This housing closes a servo motor's brake and carries its encoder. Datum: front joint face z = 0, y up, angles from +x.

- Motor body: 123 spigot, 5 long, with an O-ring. Four M5 tie screws at radius 68, from 30° every 90°. Two M5 heads, 6.2 high, stand on the joint face at 150° and 330°.
- Brake inside: 108 diameter to z = 22.8; screw heads on a 97 circle to z = 25. It passes its torque to the motor body.
- Encoder: seat at z = 34, 57 spigot 6 long, O-ring at the seat. On a 72 circle: four M4 from 45°, two M3 at 0° and 180°, a 3 mm dowel at 270°.
- Brake receptacle facing up at x = 28, z = 14.5: four M3, 17 apart; 12 mm body; seat at y = 71.5. Its leads go straight down to the brake.
- Stay within ±65 elsewhere, and leave the corners open: the motor's four M8 mounting bolts, on a 145 circle from 45°, go in along them from behind.
- Coolant spray, IP67; 20,000 a year.

The brake's torque bypasses this part, so it is a sealed shell that must hold the encoder true. Die-cast A380 gives the thin wall, the tower for the receptacle and the cored holes in one shot, with a slide for the tower's bore.

At the flats the wall is about 2.4 mm round the 123 register and 3 mm or more behind it. The floor lies at z = 26, 1 mm behind the brake's screw heads. Rounded bulges widen the lobes beside the tie screws, and two notches 7.5 mm deep clear the screw heads on the joint face. The sealing wall is thinnest between these notches and the register, 1.3 to 1.5 mm, and under the encoder's M4 holes, 1.1 mm. Pores in the casting could leak there, so each housing must be leak-tested after machining.

The front register and the encoder seat are turned. The 57 mm bore has a wider step at its mouth, which holds the encoder's O-ring. The encoder's threads and dowel hole are blind, with bosses on the inner side of the floor, so they open no way in for coolant. The tower is milled flat at 71.5 mm for the receptacle's gasket.

The part in build123d (millimetres):

```python
"""Brake housing."""

import functools
import math
from build123d import *

STOCK = 0.6  # machining stock
CORE_DRAFT = 3
SKIN_DRAFT = 1  # on the long outer faces of the housings
LEAD = 0.5  # lead-in chamfer
PITCH = {2.5: 0.45, 3: 0.5, 4: 0.7, 5: 0.8, 10: 1.25}
CLEAR = {2.5: 2.7, 3: 3.4, 4: 4.5, 5: 5.5}
CORED = {3: 2.2, 4: 3, 5: 3.8}  # cast leads for tapped holes
CORD_ROOM = 1.2
CORD_SEAT = 2
SEAL_LEAD = 1.2
BRAKE_AT = 102
BODY_END = 131.5
BODY_W, LOBE_W, SCALLOP_R, LOBE_EDGE_R = 128, 83, 15, 2
TIE_R, TIE_ANGLE = 68, 30
TIE_X, TIE_Y = TIE_R * math.cos(math.radians(TIE_ANGLE)), TIE_R * math.sin(math.radians(TIE_ANGLE))
TIES = [(TIE_X, TIE_Y), (-TIE_Y, TIE_X), (-TIE_X, -TIE_Y), (TIE_Y, -TIE_X)]
SHORT_TIES = [(TIE_X, -TIE_Y), (-TIE_X, TIE_Y)]
FREE_LOBES = [(TIE_Y, TIE_X), (-TIE_Y, -TIE_X)]  # the corners that no screw passes
JOINT_D = 123
JOINT_L = 5
LOBE_CORE_D = 7
BOSS_D = 8.5
CORNER_CORE_D = 4.5
SMALL = dict(flange=23, t=2, pitch=17, barrel=15.5, high=6.7, back=12, deep=4)  # CM10
BRAKE_L = BODY_END - BRAKE_AT
BRAKE_FLOOR = 26
BULGE_R, BULGE_X, BRAKE_EDGE_R = 6.5, 58.4, 4
SCREW_NOTCH_W, SCREW_NOTCH_L = 10.6, 7.5
TOWER_X, TOWER_W, TOWER_TOP, TOWER_Z, TOWER_L = 28, 27, 71.5, 14.5, 28
TOWER_BORE, TOWER_CORE, TOWER_CORE_L = 16, (37, 56.5), 7
ENCODER_AT, ENCODER_D, ENCODER_SPIGOT_D, ENCODER_CIRCLE = 136, 82, 57, 72
BASE_DOWEL = (3, 8)
BASE_DOWEL_SEAT = 5.5


def polar(r, angle):
    return r * math.cos(math.radians(angle)), r * math.sin(math.radians(angle))


def circle_of(d, count, start):
    return [polar(d / 2, start + 360 * k / count) for k in range(count)]


def turned_by(points, angle):
    c, s = polar(1, angle)
    return [(x * c - y * s, x * s + y * c, *rest) for x, y, *rest in points]


def slope(length, angle):
    return length * math.tan(math.radians(angle))


def corners(w, h, x=0, y=0):
    return [(x + i * w / 2, y + j * h / 2) for i, j in ((1, 1), (-1, 1), (-1, -1), (1, -1))]


def round_corner(before, here, after, radius):
    """Start, middle and end of the arc that rounds a corner."""
    back, on = (before - here).normalized(), (after - here).normalized()
    half = math.radians(back.get_angle(on)) / 2
    leg, rise = radius / math.tan(half), radius / math.sin(half) - radius
    return [here + back * leg, here + (back + on).normalized() * rise, here + on * leg]


def runs(points, closed=True):
    """An outline as straight runs (a, b) and arcs (a, middle, b)."""
    places = [Vector(*p[:2]) for p in points]
    stops = [round_corner(places[k - 1], places[k], places[(k + 1) % len(places)], p[2]) if any(p[2:]) else [places[k]] for k, p in enumerate(points)]
    out = []
    for stop, after in zip(stops, stops[1:] + [stops[0] if closed else None]):
        if len(stop) == 3:
            out.append(tuple(stop))
        if after and (after[0] - stop[-1]).length > 1e-6:
            out.append((stop[-1], after[0]))
    return out


def outline(points, plane=Plane.XY):
    with BuildSketch(plane) as sketch:
        with BuildLine():
            for run in runs(points):
                (Line if len(run) == 2 else ThreePointArc)(*run)
        make_face()
    return sketch.sketch


def revolved(points):
    with BuildPart() as body:
        revolve(outline(points, Plane.XZ), Axis.Z)
    return body.part


def drafted(sketch, start, end, angle):
    """The sketch at z = start, drawn to z = end and narrowing by the draft angle."""
    with BuildPart() as body:
        extrude(sketch, amount=abs(end - start), dir=(0, 0, 1), taper=angle)
    return (body.part if end > start else body.part.mirror(Plane.XY)).moved(Location((0, 0, start)))


def pin(d, start, end, angle):
    """A round boss or core, d across at z = start and narrowing to z = end."""
    return revolved([(0, start), (d / 2, start), (d / 2 - slope(abs(end - start), angle), end), (0, end)])


def drill_depth(d, thread):
    return thread + 2 * PITCH[d]


def tapped(d, thread, flat=False):
    """A blind tapped hole from z = 0 downwards."""
    core, deep = (d - PITCH[d]) / 2, drill_depth(d, thread)
    return revolved([(0, 0), (d / 2, 0), (d / 2, -thread), (core, -thread), (core, -deep), (0, -deep - (0 if flat else slope(core, 31)))])


def reamed(d, depth):
    """A blind dowel hole from z = 0 downwards, drilled 0.2 under its size and 1 deeper."""
    core = d / 2 - 0.1
    return revolved([(0, 0), (d / 2, 0), (d / 2, -depth), (core, -depth), (core, -depth - 1), (0, -depth - 1 - slope(core, 31))])


def facing_up(points, y):
    return [Location((x, y, z), (-90, 0, 0)) for x, z in points]


def lobes(edge_r=LOBE_EDGE_R, other_r=LOBE_EDGE_R):
    """The body's section; edge_r rounds the edge beside each tie screw, and other_r the one across the scallop."""
    b, w = BODY_W / 2, LOBE_W / 2
    return [p for k in range(4) for p in turned_by([(b, w, edge_r), (w, w, SCALLOP_R), (w, b, other_r)], 90 * k)]


def lobe_cores(places, face, floor):
    """Pockets that lighten the lobes' corners."""
    return [pin(LOBE_CORE_D, face, floor, 2.5).moved(Location(place)) for place in places]


def tie_cores(places, front, back):
    """Cored leads for the tie screws' holes, from both faces."""
    return [pin(CLEAR[5] - 0.3, face, face + way * ((back - front) / 2 - 1), 2).moved(Location(place)) for place in places for face, way in ((front, 1), (back, -1))]


def pad_cores(places, top, thread):
    """Cored leads for a pad's M3 threads, on the slide."""
    return [pin(CORED[3], 2 * STOCK, -thread, 2).moved(place) for place in facing_up(places, top)]


def register_cut(face, way):
    """The bore that takes a body spigot; way is 1 if it runs to the rear."""
    r, floor = JOINT_D / 2, face + way * (JOINT_L + 0.5)
    return [(r + LEAD, face), (r, face + way * SEAL_LEAD), (r, floor), (r - 1.5, floor)]


def outer_cut(path, z):
    """What a cut along path takes away, as far as the plane z."""
    return revolved([*path, (path[-1][0], z), (path[0][0], z)])


def inner_cut(path):
    """What lies between path and the axis."""
    if path[-1][1] == path[-2][1]:
        path = path[:-1]
    return revolved([*path, (0, path[-1][1]), (0, path[0][1])])


ROOM_R = JOINT_D / 2 - 0.4  # the castings' hollows at their mouths
LOBE_SWING_R = math.hypot(BODY_W, LOBE_W) / 2 + 1
JOINT_FACE = [(JOINT_D / 2 - 1.5, 0), (LOBE_SWING_R + 7, 0)]
JOINT_REGISTER = register_cut(0, 1)


def rounded(w, h, r, x=0, y=0):
    return outline([(a, b, r) for a, b in corners(w, h, x, y)])


ENCODER_SEAT = ENCODER_AT - BRAKE_AT
BRAKE_BACK = [(ENCODER_SPIGOT_D / 2 - 1.5, ENCODER_SEAT), (ENCODER_D / 2 + 1.5, ENCODER_SEAT)]
BRAKE_BORE = [  # with a seat for the encoder's O-ring
    (ENCODER_SPIGOT_D / 2 + CORD_ROOM + 0.4, ENCODER_SEAT), (ENCODER_SPIGOT_D / 2 + CORD_ROOM, ENCODER_SEAT - 0.7),
    (ENCODER_SPIGOT_D / 2 + CORD_ROOM, ENCODER_SEAT - CORD_SEAT), (ENCODER_SPIGOT_D / 2 + 0.3, ENCODER_SEAT - CORD_SEAT),
    (ENCODER_SPIGOT_D / 2, ENCODER_SEAT - CORD_SEAT - 0.3), (ENCODER_SPIGOT_D / 2, BRAKE_FLOOR - 1)]
ENCODER_SCREWS = circle_of(ENCODER_CIRCLE, 4, 45)
BASE_SCREWS, BASE_DOWEL_PLACE = circle_of(ENCODER_CIRCLE, 2, 0), polar(ENCODER_CIRCLE / 2, 270)
ENCODER_THREAD, BASE_THREAD, TOWER_THREAD = 7.5, 6.5, 6.5
TOWER_HOLES = corners(SMALL["pitch"], SMALL["pitch"], TOWER_X, TOWER_Z)


def tower_core():
    """The slide's core under the brake receptacle."""
    return pin(TOWER_BORE, 0, -TOWER_TOP / 2 + 8, 2).moved(facing_up([(TOWER_X, TOWER_Z)], TOWER_TOP + STOCK + 0.5)[0])


def screw_notches():
    """Room for the two M5 heads that stand on the joint face."""
    x, y, r = TIE_X, -TIE_Y, SCREW_NOTCH_W / 2
    corner = [(x - r, y + r, r), (x - r, y - 3 * r), (x + 3 * r, y - 3 * r), (x + 3 * r, y + r)]
    return [drafted(outline(turned_by(corner, angle)), -STOCK, SCREW_NOTCH_L, CORE_DRAFT) for angle in (0, 180)]


@functools.cache
def brake_housing_blank():
    with BuildPart() as part:
        add(drafted(outline(lobes(BULGE_R, BRAKE_EDGE_R)), -STOCK, BRAKE_L, SKIN_DRAFT))
        with Locations([turned_by([(BULGE_X, LOBE_W / 2 - BULGE_R - 0.1)], 90 * k)[0] for k in range(4)]):
            add(pin(2 * BULGE_R, -STOCK, BRAKE_L, SKIN_DRAFT))
        foot, top = BODY_W / 2 - 6, TOWER_TOP + STOCK + 0.3
        add(drafted(rounded(TOWER_W, top - foot, 1.5, TOWER_X - 0.1, (top + foot) / 2), -STOCK, TOWER_L, SKIN_DRAFT))
        add(pin(ENCODER_D + 1.5, BRAKE_L - 1, ENCODER_SEAT + STOCK, CORE_DRAFT))
    return part.part


def brake_room():
    bore = ENCODER_SPIGOT_D / 2 - 0.4
    return inner_cut([(ROOM_R, -STOCK), (ROOM_R - 1, BRAKE_FLOOR, 2), (bore, BRAKE_FLOOR), (bore - 0.5, ENCODER_SEAT + STOCK)])


@functools.cache
def brake_housing_casting():
    with BuildPart() as part:
        add(brake_housing_blank())
        add(brake_room(), mode=Mode.SUBTRACT)
        with Locations(ENCODER_SCREWS + BASE_SCREWS + [BASE_DOWEL_PLACE]):
            add(pin(BOSS_D + 0.5, BRAKE_FLOOR + 1, BRAKE_FLOOR - 2, 5))
        for places, d in ((ENCODER_SCREWS, 4), (BASE_SCREWS + [BASE_DOWEL_PLACE], 3)):
            with Locations(places):
                add(pin(CORED[d], ENCODER_SEAT + STOCK, BRAKE_L - 1, 2), mode=Mode.SUBTRACT)
        add(screw_notches(), mode=Mode.SUBTRACT)
        add(lobe_cores(FREE_LOBES[1:], -STOCK, BRAKE_L - 3), mode=Mode.SUBTRACT)
        add(tie_cores(TIES, -STOCK, BRAKE_L), mode=Mode.SUBTRACT)
        add(lobe_cores(SHORT_TIES, SCREW_NOTCH_L, BRAKE_L - 3), mode=Mode.SUBTRACT)
        add(tower_core(), mode=Mode.SUBTRACT)
        add(pad_cores(TOWER_HOLES, TOWER_TOP, TOWER_THREAD), mode=Mode.SUBTRACT)
        with Locations(TOWER_CORE):
            for face, way in ((-STOCK, 1), (BRAKE_L, -1)):
                add(pin(CORNER_CORE_D, face, face + way * TOWER_CORE_L, CORE_DRAFT), mode=Mode.SUBTRACT)
    return part.part


with BuildPart() as part:
    add(brake_housing_casting())
    add(outer_cut(JOINT_FACE, -2), mode=Mode.SUBTRACT)
    add(inner_cut(JOINT_REGISTER), mode=Mode.SUBTRACT)
    add(outer_cut(BRAKE_BACK, ENCODER_SEAT + 2), mode=Mode.SUBTRACT)
    add(inner_cut(BRAKE_BORE), mode=Mode.SUBTRACT)
    with Locations((0, TOWER_TOP, 0)):
        Box(BODY_W, BODY_W, BODY_W, align=(Align.CENTER, Align.MIN, Align.CENTER), mode=Mode.SUBTRACT)
    with Locations(TIES):
        Hole(CLEAR[5] / 2)
    with Locations([(x, y, ENCODER_SEAT) for x, y in ENCODER_SCREWS]):
        add(tapped(4, ENCODER_THREAD, flat=True), mode=Mode.SUBTRACT)
    with Locations([(x, y, ENCODER_SEAT) for x, y in BASE_SCREWS]):
        add(tapped(3, BASE_THREAD), mode=Mode.SUBTRACT)
    with Locations((*BASE_DOWEL_PLACE, ENCODER_SEAT)):
        add(reamed(BASE_DOWEL[0], BASE_DOWEL_SEAT), mode=Mode.SUBTRACT)
    with Locations(facing_up(TOWER_HOLES, TOWER_TOP)):
        add(tapped(3, TOWER_THREAD), mode=Mode.SUBTRACT)

result = part.part
```
